Design the support on which a balance beam rocks. Datum: the beam's knife edge, z = 0, running along y.

- Two agates, 12 wide, 9 high and 5 mm thick, stand at y = ±34.1. Their V opens upward with its root at z = 0 and their back at z = -6.5. They go in from the outer ends, each followed by a 0.5 mm plate, and need slight float.
- The knives are 5 mm round, with their axis at z = 1.5 and tips at y = ±36.6. They come down from above.
- The beam between them reaches y = ±28 and down to z = -12, and tilts 3.6 degrees.
- End covers lie at y = ±37.4, fixed at z = -10.5: a 2 mm pin in front, an M3 screw behind.
- Below is a flat seat at z = -30.5 with 3.2 mm holes at y = 10.5 and -11.5.
- An M8 bolt clamps it with 300 N. Its head, 17 mm across flats, must not turn, and sits on 16 mm disc springs that stand at z = -20.
- Load: 55 N, at worst all on one agate.
- 10,000 a year.

Two exact pockets, a keyed recess and a slender neck in one piece point to die-cast zinc, which takes the pockets straight from the die. Only the bolt hole and the two fixing holes are drilled.

The arms stand from 29.5 to 37.4 mm, outside the beam. Each pocket is 12.3 mm wide and 9.3 mm high, so the agate floats 0.3 mm and can settle on its knife. A slot 7 mm wide, open at the top, lets the 5 mm knife come down.

The arms are joined under the beam by a 4 mm web with 11 mm rims. Its top lies at z = -14.5, 2.5 mm below the beam. A hexagonal recess, 17.1 mm across flats, keys the bolt's head above its springs.

The neck is 14 mm thick round an 8.2 mm hole. With 55 N on one arm it bends with 55 x 34 = 1,870 N mm, about 8 MPa. The 28 mm flange stays down, since 300 N x 14 mm is 4,200 N mm. Two cast pegs set it square.

The part in CadQuery (millimetres):

```python
"""Fulcrum."""

from math import radians, tan
import cadquery as cq

PIVOT = 122  # centre edge above the bench
M3 = 3
STEP_TOP = 91.5
PEGS = (10.5, -11.5)
PEG_D = 3
POST_HOLE = 8.2
KNIFE_D = 5
KNIFE_EDGE = 1.5
KNIFE_STOP = KNIFE_EDGE + KNIFE_D / 2 + 1.2  # from the edge to what meets the knife's back, long before it is out of its V
AGATE_W = 12
AGATE_BACK = 6.5
AGATE_VEE = 2.5
FLOAT = 0.3
FORK_IN, FORK_OUT, FORK_W, FORK_TOP, FORK_BOTTOM = 29.5, 37.4, 18.6, 14.4, -16
POCKET_DEPTH, ENTRY_W = 5.9, 7  # the knife comes in from above
YOKE_TOP, WEB_T, RIM_W, FIXING_Z = -14.5, 4, 11, -10.5
FLANGE_D, NECK_D = 28, 14
NECK_TOP = -20
NEST_D = 23
COVER_PIN = 2
COVER_HEM = -12.5
POST_HEAD = (17, 18.6, 2.5)
DRAFT = 2.5
SIDES = (-1, 1)


def both_sides(half):
    """A closed outline from its +x half."""
    return [*half, *[(-x, y) for x, y in reversed(half) if x]]


def pocket(hand):
    """The room in the -y arm for an agate above the edge (hand 1) or below it (-1), and the slot that lets the knife in."""
    height = AGATE_BACK + AGATE_VEE + FLOAT

    def space(width, depth, bottom, rise):
        outline = both_sides([(width / 2 + depth * tan(radians(DRAFT)), -FORK_OUT), (width / 2, depth - FORK_OUT)])
        return cq.Workplane("XY", origin=(0, 0, bottom)).polyline(outline).close().extrude(rise)

    room = space(AGATE_W + FLOAT, POCKET_DEPTH, AGATE_BACK - height if hand > 0 else -AGATE_BACK, height)
    slot = space(ENTRY_W, FORK_OUT - FORK_IN, -KNIFE_STOP if hand > 0 else -AGATE_VEE, 22)
    return room.union(slot)


def drafted_plate(outline, thickness):
    """A plate on the YZ plane, from a counterclockwise outline that narrows by 3 degrees to both sides."""
    points = [cq.Vector(0, y, z) for y, z in outline]
    inward = [cq.Vector(1, 0, 0).cross((b - a).normalized()) for a, b in zip(points, points[1:] + points[:1])]
    inset = thickness / 2 * tan(radians(3))
    corners = [p + (m + n) * (inset / (1 + m.dot(n))) for p, m, n in zip(points, inward[-1:] + inward[:-1], inward)]
    outlines = []
    for side in SIDES:
        rim = [c + cq.Vector(side * thickness / 2, 0, 0) for c in corners]
        outlines.append(rim)
        for i in range(len(points)):
            outlines.append([points[i - 1], points[i], rim[i], rim[i - 1]])
    faces = [cq.Face.makeFromWires(cq.Wire.makePolygon(o, close=True)) for o in outlines]
    return cq.Workplane(obj=cq.Solid.makeSolid(cq.Shell.makeShell(faces)))


def fork(hand, root):
    """Two pocketed arms on a ribbed web that rises from the height root."""
    belly = [(13, root), (18, -25), (28, -19), (35, -15.7)]
    arm = (
        cq.Workplane("XZ", origin=(0, -FORK_OUT, 0))
        .polyline(both_sides([(FORK_W / 2, COVER_HEM), (FORK_W / 2, FORK_TOP - 0.3), (0, FORK_TOP)]))
        .threePointArc((0, FORK_BOTTOM), (FORK_W / 2, COVER_HEM))
        .close()
        .extrude(-(FORK_OUT - FORK_IN))
        .faces("<Y").edges().chamfer(0.5)
    )
    plan = (
        cq.Workplane("XY")
        .polyline(both_sides([(10, -FORK_OUT), (10, -FORK_IN - 0.35), (0, -FORK_IN)]))
        .close()
        .extrude(20, both=True)
    )
    arms = arm.intersect(plan).cut(pocket(hand)).mirror("XZ", union=True)
    web = drafted_plate(both_sides([*belly, (35, YOKE_TOP)]), WEB_T)
    rib = drafted_plate([*belly, (35, YOKE_TOP), (30, YOKE_TOP), (15.5, -23), (9.5, root)], RIM_W)
    return arms.union(web).union(rib).union(rib.mirror("XZ"))


def hexagon(flats):
    """A hexagon's outline from its width over flats, with a corner on +x."""
    corner = flats * tan(radians(30))
    return both_sides([(corner / 2, -flats / 2), (corner, 0), (corner / 2, flats / 2)])


def fulcrum_casting():
    seat = STEP_TOP - PIVOT
    body = (
        cq.Workplane("XZ")
        .polyline([(0, seat), (FLANGE_D / 2, seat), (FLANGE_D / 2, seat + 2), (NECK_D / 2 + 1.5, seat + 3), (NECK_D / 2, seat + 4.5), (NECK_D / 2, NECK_TOP - 4),
                   (NEST_D / 2, NECK_TOP - 1.5), (NEST_D / 2, YOKE_TOP), (0, YOKE_TOP)])
        .close()
        .revolve(360, (0, 0, 0), (0, 1, 0))
    )
    flats, depth = POST_HEAD[0] + 0.1, YOKE_TOP - NECK_TOP
    nest = (
        cq.Workplane("XY", origin=(0, 0, NECK_TOP))
        .polyline(hexagon(flats))
        .close()
        .workplane(offset=depth)
        .polyline(hexagon(flats + 2 * depth * tan(radians(1.5))))
        .close()
        .loft(ruled=True)
    )
    casting = body.union(fork(-1, -27)).cut(nest)
    for y in PEGS:
        casting = casting.union(
            cq.Workplane(obj=cq.Solid.makeCone(PEG_D / 2, PEG_D / 2 - 0.15, 2.5, cq.Vector(0, y, seat), cq.Vector(0, 0, -1)))
        )
    return casting


fulcrum = fulcrum_casting().cut(
    cq.Workplane("XY", origin=(0, 0, STEP_TOP - PIVOT)).circle(POST_HOLE / 2).extrude(YOKE_TOP - STEP_TOP + PIVOT)
)
for side, d in ((-1, M3), (1, COVER_PIN)):  # the rear cover's screw, the front cover's pin
    fulcrum = fulcrum.cut(cq.Workplane("XZ", origin=(0, side * FORK_OUT, FIXING_Z)).circle(d / 2).extrude(side * 10))

result = fulcrum
```
